A thin steel tube, 8 mm outside and 6.5 mm inside, runs through each of 23 joint drives in a humanoid robot, carries wires in 14 of them and turns with the output at up to about 1,150° a second. Its sawn end needs a mouth that doesn't cut the insulation, and the same piece must keep a magnet ring (8 x 16 x 1.5 mm) from sliding off; the tube stands 3.3 mm out of the ring's rear face. Around the tube's end lies a fixed circuit board, 1.6 mm thick and flush with that end, with an 11 mm hole. At 50 robots a year, 1,150 pieces are needed.

The bush is a cap with a hole. An 8.1 mm socket, 3.3 mm deep, goes over the tube until its inner step meets the sawn end; its foot then lies on the magnet ring and stops it. It is glued to both.

Outside it is 10 mm, which leaves 0.5 mm all round to the board's hole, enough for a piece that turns while the board stands still. The wall is then 0.95 mm.

Beyond the tube's end a lip of 1.4 mm starts at 6.5 mm, flush with the tube's bore, and narrows at 45° to 5.9 mm. Its mouth has a 1 mm radius, so the wires bend over nylon. A lip that stayed flush wouldn't hide the steel edge: the socket's play alone would let that edge stand 0.05 mm proud, and a burr from the saw would add to it. The narrow part stands 0.3 mm further in. Less the 0.05 mm of play and the 0.1 mm to each side by which the lip may be printed too wide, 0.15 mm is left for a socket that is cut off centre. The tube is deburred, like any sawn end. The thickest bundle of wires, about 4.4 mm, passes even a lip that is printed at 5.7 mm.

PA12 is kind to insulation and doesn't disturb the magnet's field. Hundreds of pieces this small fit into one powder build, so even 1,150 a year don't call for a mould. Such a build holds only about ±0.2 mm, though, and the socket has 0.1 mm of play on the tube, so some bushes wouldn't go on if the socket were printed to size. It is therefore printed 7.8 mm wide and 3 mm deep, at most 8 and 3.2 mm with that spread, and each is opened to 8.1 mm with a flat-ended cutter, 3.3 mm deep, before gluing. That costs one short cut per piece. A socket that surely goes on as printed would have to be 8.3 mm wide, and at 8.5 mm it could sit 0.25 mm off centre, half the gap to the board. The program builds the piece to be printed as `blank`, and then makes the cut.

The model, in CadQuery:

```python
"""Cable bush."""

import cadquery as cq

BOARD_GAP = 4.5
BOARD_THICK = 1.6
OUTPUT_RING = (1.3, 2.8)
BUSH_WALL = 1
BUSH_LIP = 1.4
LIP_COVER = 0.3  # how far the lip stands inside the tube's bore, to hide its sawn edge
SOCKET_CUT = 0.3  # what the printed socket lacks in diameter and in depth, for the cutter

tube, wall = 8, 0.75  # cable tube: outside, wall
end = BOARD_GAP + BOARD_THICK - OUTPUT_RING[1]
bore, throat, outside, top = tube / 2 + 0.05, tube / 2 - wall - LIP_COVER, tube / 2 + BUSH_WALL, end + BUSH_LIP
printed, floor = bore - SOCKET_CUT / 2, end - SOCKET_CUT

# the piece to be printed
blank = (
    cq.Workplane("XZ")
    .moveTo(printed, 0)
    .lineTo(outside, 0)
    .lineTo(outside, top - 0.4)
    .tangentArcPoint((-0.4, 0.4))
    .lineTo(throat + 1, top)
    .tangentArcPoint((-1, -1))
    .lineTo(throat, end + LIP_COVER)
    .lineTo(throat + LIP_COVER + SOCKET_CUT, floor)
    .lineTo(printed, floor)
    .close()
    .revolve(360, (0, 0), (0, 1))
)

result = blank.cut(cq.Workplane("XY").circle(bore).extrude(end))  # the cutter's pass
```
